The last gear of a toy robot's wheel drive turns the axle. 40,000 a year.
- Datum: the start of the axle's knurled seat, heights toward the wheel.
- Axle: stainless steel, straight-knurled seat of 5 mm, from 0 to a 6 mm collar at 7.4. The knurl's teeth rise 0.12 mm above the seat, to 5.24 mm across.
- Drive: acetal pinion, 12 teeth, module 0.5, 20°, shift +0.3, at 14.5 mm centres. Its teeth run from -1 to 5 mm. Required ratio 46:12.
- Case: 24.8 mm across inside. From 6.6 mm upward only a 9.8 mm hole is free.
- Another gear turns just below, with its top face at -1 mm.
- Load: 0.30 N·m at stall in both directions, plus shocks from the wheel.
- Greased, closed case.

0.30 N·m at the 11.5 mm pitch radius is 26 N on the teeth. With 5 mm of width and a form factor of about 0.4 they see 26 MPa. Nylon takes this and the wheel's shocks, and pairs well with the acetal pinion.

There are 46 teeth with a shift of -0.3, which balances the pinion's and keeps the centres at 14.5 mm. The gear is 23.7 mm across and starts at 0, so it stays 1 mm above its neighbour.

The torque passes through the knurl. The bore is 4.92 mm without draft, so that it grips over its whole length. An 8.8 mm hub extends it to 7.4 mm, through the hole in the case and up to the collar, which sets the gear's place when it is pressed on.

Recesses 1.5 mm deep in both faces leave a 2 mm web. This avoids a thick disc that would shrink unevenly. It is moulded with a pin gate on the hub.

CAD program (CadQuery, mm):

```python
"""Output gear. Pressed over the axle's knurl, up to its collar; the bore has no draft."""

import math
import cadquery as cq

DRAFT = 1
LEAD_IN = 0.3
MODULE, SHIFT, BACKLASH = 0.5, 0.3, 0.05
OUTPUT_Z = 46
OUTPUT_X = 46.8
OUTPUT_FACE = 5
AXLE_COLLAR = (6, 54.2, 55)
GEAR_SEAT = 5
SEAT_PRESS = 0.08


def polar(r, angle):
    return r * math.cos(math.radians(angle)), r * math.sin(math.radians(angle))


def spur(module, teeth, shift=0.0, backlash=BACKLASH):
    """An involute gear of 20 degrees with a tooth on +x; each flank is an arc through three of its points."""
    pitch, angle = module * teeth / 2, math.radians(20)
    base, tip, root = pitch * math.cos(angle), pitch + module * (1 + shift), pitch - module * (1.25 - shift)
    thick = module * (math.pi / 2 + 2 * shift * math.tan(angle)) - backlash
    involute = lambda a: math.tan(a) - a
    half = lambda r: math.degrees(thick / (2 * pitch) + involute(angle) - involute(math.acos(min(base / r, 1))))
    middle = (base + tip) / 2
    step = 360 / teeth
    outline = cq.Workplane("XY").moveTo(*polar(root, half(base) - step))
    for k in range(teeth):
        at = k * step
        outline = (
            outline.lineTo(*polar(root, at - half(base)))
            .lineTo(*polar(base, at - half(base)))
            .threePointArc(polar(middle, at - half(middle)), polar(tip, at - half(tip)))
            .lineTo(*polar(tip, at + half(tip)))
            .threePointArc(polar(middle, at + half(middle)), polar(base, at + half(base)))
            .lineTo(*polar(root, at + half(base)))
        )
    return outline.close()


length = AXLE_COLLAR[1] - OUTPUT_X
gear = spur(MODULE, OUTPUT_Z, -SHIFT).extrude(OUTPUT_FACE)
boss = (
    cq.Workplane("XY", origin=(0, 0, OUTPUT_FACE))
    .circle(8.8 / 2)
    .extrude(length - OUTPUT_FACE, taper=DRAFT)
)
gear = gear.union(boss)

for face, web in ((0, 1.5), (OUTPUT_FACE, OUTPUT_FACE - 1.5)):
    recess = (
        cq.Workplane("XZ")
        .polyline([(4.6, face), (4.9, web), (8.7, web), (9, face)])
        .close()
        .revolve(360, (0, 0, 0), (0, 1, 0))
    )
    gear = gear.cut(recess)

bore = GEAR_SEAT - SEAT_PRESS
result = gear.faces(">Z").workplane(origin=(0, 0, length)).cskHole(bore, bore + 2 * LEAD_IN, 90)
```
